A desk clamp needs its screw, turned by hand with a sliding bar. Quantity 1,000 a year.

Heights are from the underside of the pad that the screw pushes, upwards positive. The pad's floor is 1.5 mm thick and flat over 9 mm, with a 5.4 mm hole. Its rim face is at +5.5, and nothing may reach that. The pad must swivel freely and never come off. A tool can reach the screw's upper end from above after assembly.

The screw runs in an M10 × 1 nut, 8 mm high. With the clamp shut, the nut's top is at -34.5 and the jaw below it ends at -46.5. Opening moves the screw down by 34.5 mm, until the pad stops on the nut. The bar is 4 mm thick with 10 mm balls, and fingers need about 20 mm below the jaw.

The hand gives 2.1 N m. That is 1.1 kN of thrust, or about as much pull on the pad's fixing when someone opens it hard.

The pad has to stay on for good yet turn freely, and the upper end can be reached after assembly. So I peen it: mild steel S235 is soft enough, and no loose clip is needed.

A 5 mm tip, 1.9 mm long, passes the 1.5 mm floor and leaves 0.4 mm of end play. The peened head is 7.5 mm across and 1.5 mm high. Hard opening pulls on the tip's 19.6 mm² with about 56 MPa and shears the head over π × 5 × 1.5 = 23.6 mm² with about 47 MPa. Its top is at 3.4 mm, 2.1 mm below the rim face.

The 8 mm shoulder pushes on a 27 mm² ring, 40 MPa at full thrust.

The screw is turned from 10 mm bright bar, threaded, cross drilled and nickel plated. The 4.2 mm hole for the bar is 72.5 mm down. With the clamp shut, that leaves 21 mm between the jaw and the balls.

The model, in FreeCAD:

```python
"""Clamp screw. z = 0 is the shoulder that pushes the pad, which turns on the tip behind its peened head."""

import FreeCAD as App
import Part
from FreeCAD import Vector

SPINDLE_D = 10
SPINDLE_THREAD_L = 65
SPINDLE_L = 78
SPINDLE_END_D = 8
SPINDLE_NOSE_L = 1.5  # plain, between thread and pad
SPINDLE_TIP_D, SPINDLE_TIP_L = 5, 1.9  # the pad's pivot, with 0.4 of end play
PEEN_D, PEEN_H, PEEN_R = 7.5, 1.5, 0.8  # the head that keeps the pad on, also when it is screwed back onto the nut
HANDLE_Z, HANDLE_HOLE_D = -72.5, 4.2


def section(points):
    """A half section (radius, z) to revolve about z."""
    corners = [Vector(x, 0, z) for x, z in points]
    return Part.Face(Part.makePolygon(corners + corners[:1]))


r, end, tip, head = SPINDLE_D / 2, SPINDLE_END_D / 2, SPINDLE_TIP_D / 2, PEEN_D / 2
screw = section([(0, SPINDLE_TIP_L + PEEN_H), (head, SPINDLE_TIP_L + PEEN_H), (head, SPINDLE_TIP_L), (tip, SPINDLE_TIP_L), (tip, 0),
                 (end, 0), (end, -SPINDLE_NOSE_L), (r, end - r - SPINDLE_NOSE_L), (r, r - end - SPINDLE_THREAD_L), (end, -SPINDLE_THREAD_L),
                 (end, 1 - SPINDLE_L), (end - 1, -SPINDLE_L), (0, -SPINDLE_L)]).revolve(Vector(0, 0, 0), Vector(0, 0, 1), 360)
rim = [e for e in screw.Edges
       if isinstance(e.Curve, Part.Circle) and abs(e.CenterOfMass.z - SPINDLE_TIP_L - PEEN_H) < 0.01]
screw = screw.makeFillet(PEEN_R, rim)
screw = screw.cut(Part.makeCylinder(HANDLE_HOLE_D / 2, SPINDLE_D, Vector(-SPINDLE_D / 2, 0, HANDLE_Z), Vector(1, 0, 0)))

result = screw
Part.show(result)
```
